The front of a control cabinet, 640 mm wide and 400 high, needs a removable cover that lets the controllers' heat out but keeps dripping water from falling straight in. From the centre, the shell has M5 threads at 0 and ±280 mm across and ±186 mm up and down, its mouth is 350 mm high between the lips, and nothing may stand more than 17 mm proud of the shell, because the cabinet sits in a recess in a vehicle's end. At least 120 cm² of opening is needed, fitters remove the cover often, and 20 are made a year.

Air has to pass while drips don't, which calls for hooded slots that open downward. Seven louvres, each 340 long and about 6 mm open, give 7 × 330 × 6 = 139 cm². At a 42 mm pitch they take up 272 mm of height, well inside the 350 mm mouth.

A turret press punches the holes and forms the louvres, so 20 covers a year need no die of their own. DC01 sheet of 1.9 mm forms cleanly. The hoods rise 8 mm, so the cover stands 9.9 mm proud in all, within the 17 allowed.

The blank is a plain 640 by 400 mm rectangle without folds. Six 5.5 mm holes match the M5 threads. They match just as well with the cover upside down, and then the hoods open upward and catch the drips. So an arrow and the word UP, 15 mm high, are stamped in its outside between the top louvre and the top screws, 0.3 mm deep to show under paint. They consist of straight strokes, which the turret press makes with one small tool. The louvres also stiffen the middle of the sheet, which has no support there.

The model, in CadQuery:

```python
"""Louvred cover, lying on its back: y is up on the cabinet, and z points out of it."""

import cadquery as cq

T2 = 1.9
SIDES = (1, -1)  # upper and lower row of screws
CAB_W = 640
CAB_H = 400
COVER_SCREWS = [(u, v * (CAB_H / 2 - 14)) for u in (-280, 0, 280) for v in SIDES]
LOUVRE_L, LOUVRE_W, LOUVRE_H, LOUVRES, LOUVRE_PITCH = 340, 20, 8, 7, 42
COVER_HOLE = 5.5
MARK_Y, MARK_W, MARK_DEEP = 158, 1.5, 0.3  # between the top louvre and the top screws
UP_MARK = [  # middle, length and angle of each stroke
    (-14, 0, 15, 90), (-16.8, 3.7, 8, 45), (-11.2, 3.7, 8, -45),  # arrow
    (-4, 0, 15, 90), (4, 0, 15, 90), (0, -6.75, 8, 0),  # U
    (9, 0, 15, 90), (13, 6.75, 8, 0), (13, 0, 8, 0), (17, 3.375, 8.25, 90)]  # P

ends = (
    cq.Workplane("XZ")
    .polyline([
        (-LOUVRE_L / 2, 0),
        (LOUVRE_L / 2, 0),
        (LOUVRE_L / 2 - 2 * LOUVRE_H, 2 * LOUVRE_H),
        (-LOUVRE_L / 2 + 2 * LOUVRE_H, 2 * LOUVRE_H),
    ])
    .close()
    .extrude(LOUVRE_W, both=True)
)
hood = (
    cq.Workplane("YZ")
    .polyline([(-LOUVRE_W / 2, 0), (LOUVRE_W / 2, 0), (-LOUVRE_W / 2, LOUVRE_H)])
    .close()
    .extrude(LOUVRE_L / 2, both=True)
    .intersect(ends)
)
hoods = (
    cq.Workplane("XY")
    .rarray(1, LOUVRE_PITCH, 1, LOUVRES)
    .eachpoint(lambda loc: hood.val().moved(loc))
)

cover = (
    cq.Workplane("XY")
    .rect(CAB_W, CAB_H)
    .pushPoints(COVER_SCREWS)
    .circle(COVER_HOLE / 2)
    .extrude(T2)
    .union(hoods.translate((0, 0, T2)))
    .cut(hoods)
)

# a cover that comes off could go back upside down
for x, y, long, angle in UP_MARK:
    stroke = (
        cq.Workplane("XY", origin=(x, MARK_Y + y, T2))
        .transformed(rotate=(0, 0, angle))
        .rect(long, MARK_W)
        .extrude(-MARK_DEEP)
    )
    cover = cover.cut(stroke)

result = cover
```
